A thin steel dust strip, 13 mm wide, ends in an open-topped pocket in an air cylinder's end cover. Design the piece that presses it down and closes the pocket.

Take the cover's inner face as zero, measuring outward, with heights from the strip's top. The pocket is 16.8 mm wide, reaches 13.4 mm outward and has 3.4 mm corner radii at its closed end. It is open toward the barrel, whose top is level with the strip. The cover's top is 6 mm up, and nothing should stand above it.

One M3 countersunk screw comes from above, 5 mm outward on the centreline, through the strip's hole and into the cover. The strip pulls with up to 40 N. Fitters remove this piece to change the strip. Two per cylinder, 4,000 a year.

A flat block does the whole job, so it is cut from mild steel plate, then drilled and countersunk. Plate of 6 mm brings its top flush with the cover, and the countersink, 6.72 mm across, hides the screw's head.

The outline is 12.6 x 16 mm and leaves 0.4 mm all round in the pocket. Its outer corners have a 3 mm radius, which keeps the same gap along the pocket's 3.4 mm corners. The inner edge stays 0.4 mm behind the cover's face, so the clamp never touches the barrel. The pocket's walls keep it from turning, and one screw is enough.

The clamp covers the strip's full width. With some 1 kN from the M3 screw and a friction of 0.15, one face alone holds 150 N against the 40 N pull. Steel this thick doesn't bend under a single screw. Zinc plating protects it where dust and hands reach it.

The model, in build123d:

```python
"""Outer clamp.

x runs inward from the cover's outer end face, so the cover's inner face, the brief's zero, is at x = 28.
y = 0 is the centreline, z = 0 the strip's top.
"""

from build123d import *

COVER_T = 28
BARREL_H = 38
COVER_H = 44
CLAMP_U, CLAMP_W, CLAMP_R, CLAMP_PLAY = 15, 16, 3, 0.4
CLAMP_SCREW_U = 23


def outline(corners, radius=0):
    """A polygon; a corner's third number is its own radius."""
    with BuildSketch() as sketch:
        points = [c[:2] for c in corners]
        area = sum(a[0] * b[1] - a[1] * b[0] for a, b in zip(points, points[1:] + points[:1]))
        Polygon(*(points if area > 0 else points[::-1]), align=None)
        for c in corners:
            if r := c[2] if len(c) > 2 else radius:
                fillet(sketch.vertices().sort_by_distance((c[0], c[1], 0))[0], r)
    return sketch.sketch


CLAMP_OUTLINE = [(CLAMP_U, -CLAMP_W / 2, CLAMP_R), (COVER_T - CLAMP_PLAY, -CLAMP_W / 2, 0.5), (COVER_T - CLAMP_PLAY, CLAMP_W / 2, 0.5), (CLAMP_U, CLAMP_W / 2, CLAMP_R)]
SUNK_HOLE, SUNK_HEAD = 3.4, 6.72  # ISO 10642 M3

with BuildPart() as clamp:
    extrude(outline(CLAMP_OUTLINE), COVER_H - BARREL_H)
    with Locations((CLAMP_SCREW_U, 0, COVER_H - BARREL_H)):
        CounterSinkHole(SUNK_HOLE / 2, SUNK_HEAD / 2, counter_sink_angle=90)

result = clamp.part
```
